A gearbox shaft that turns one cleaning disc of a window robot. Its lower end is out in the wet; the rest runs in grease. Heights in mm from that lower end.

- Disc wheel: plastic hub on the lowest 7.4, bore ⌀8.12 with two flats 6.1 apart. An M4 x 10 screw comes up through its 2 mm floor, which bears on the shaft's end.
- Two 688 bearings (8 x 16 x 5), from 9.3 to 14.3 and from 30.2 to 35.2. Their outer rings slide in their seats, so the inner rings must be tight.
- Steel gear, from 21.7 to 27.7: bore ⌀10.1 with one flat 4.25 from the axis. It is fitted from above and held by a DIN 6799 clip, size 8.

Torque peaks at 2.5 N·m either way; without load the shaft turns at about 21 rpm. Suction pushes the shaft upward with 43 N, which the upper bearing takes. We build 120,000 a year.

Water at one end and tight bearing fits call for stainless steel; 303 machines freely, which matters at 120,000 pieces. The shaft is turned in two chuckings and its flats are milled. Both journals are ground to 8.005 mm in one setting, so they are in line and grip the inner rings.

Between the bearings the shaft is 10 mm thick. Its shoulders locate both inner rings, and the upper one passes on the 43 N.

A flat 4.2 mm from the axis starts at 21.7. It drives the gear, and the step where it starts is the ledge that the gear rests on. The clip's groove lies just above the gear.

The lower end has two flats 6 mm apart up to 7.6, clear of the bearing, and an M4 thread 9.5 deep for the screw's 8 mm. This is the weakest section. Taken as a 6 mm tube with a 4 mm bore, it sees 2,500 × 3 / 102 = 74 MPa in shear, about half of what the steel bears.

The model, in CadQuery:

```python
"""Output shaft. Its lower end lies at z = 9, so every z here is 9 more than the height in the brief."""

import cadquery as cq

OUTPUT_Z = 30.7
OUTPUT_FACE = 6
BEARING_BORE = 8
BEARING_W = 5
JOURNAL = BEARING_BORE + 0.005
LOWER_BEARING = 18.3
UPPER_BEARING = 39.2
SEAT_D, SEAT_FLAT, CLIP_T = 10, 4.2, 1  # the gear's seat on the shaft; clip DIN 6799 8
SHAFT_Z, HUB_TOP, HUB_FLATS, TAP_DEPTH, DRILL_DEPTH = 9, 16.4, 6, 9.5, 12
CLIP_Z = OUTPUT_Z + OUTPUT_FACE + 0.05


def turned(*points):
    """A section through (radius, height) points, revolved about Z."""
    return cq.Workplane("XZ").polyline(points).close().revolve(360, (0, 0), (0, 1))


r, seat, low, top, ch = JOURNAL / 2, SEAT_D / 2, LOWER_BEARING + BEARING_W, UPPER_BEARING + BEARING_W, 0.4
groove = [(seat, CLIP_Z), (4, CLIP_Z), (4, CLIP_Z + CLIP_T + 0.1), (seat, CLIP_Z + CLIP_T + 0.1)]

shaft = turned(
    (0, SHAFT_Z), (r - ch, SHAFT_Z), (r, SHAFT_Z + ch), (r, low), (seat, low),
    *groove,
    (seat, UPPER_BEARING - 0.3), (seat - 0.3, UPPER_BEARING), (r, UPPER_BEARING),
    (r, top - ch), (r - ch, top), (0, top),
)
tapped_hole = turned(
    (0, SHAFT_Z), (2, SHAFT_Z), (2, SHAFT_Z + TAP_DEPTH), (1.65, SHAFT_Z + TAP_DEPTH),
    (1.65, SHAFT_Z + DRILL_DEPTH), (0, SHAFT_Z + DRILL_DEPTH + 1),
)  # M4
hub_flats = (
    cq.Workplane("XY", origin=(0, 0, SHAFT_Z))
    .pushPoints([(HUB_FLATS / 2 + 1, 0), (-HUB_FLATS / 2 - 1, 0)])
    .rect(2, SEAT_D)
    .extrude(HUB_TOP + 0.2 - SHAFT_Z)
)
seat_flat = (
    cq.Workplane("XY", origin=(SEAT_FLAT + 1, 0, OUTPUT_Z))
    .rect(2, SEAT_D)
    .extrude(top - OUTPUT_Z)
)

result = shaft.cut(tapped_hole).cut(hub_flats).cut(seat_flat)
```
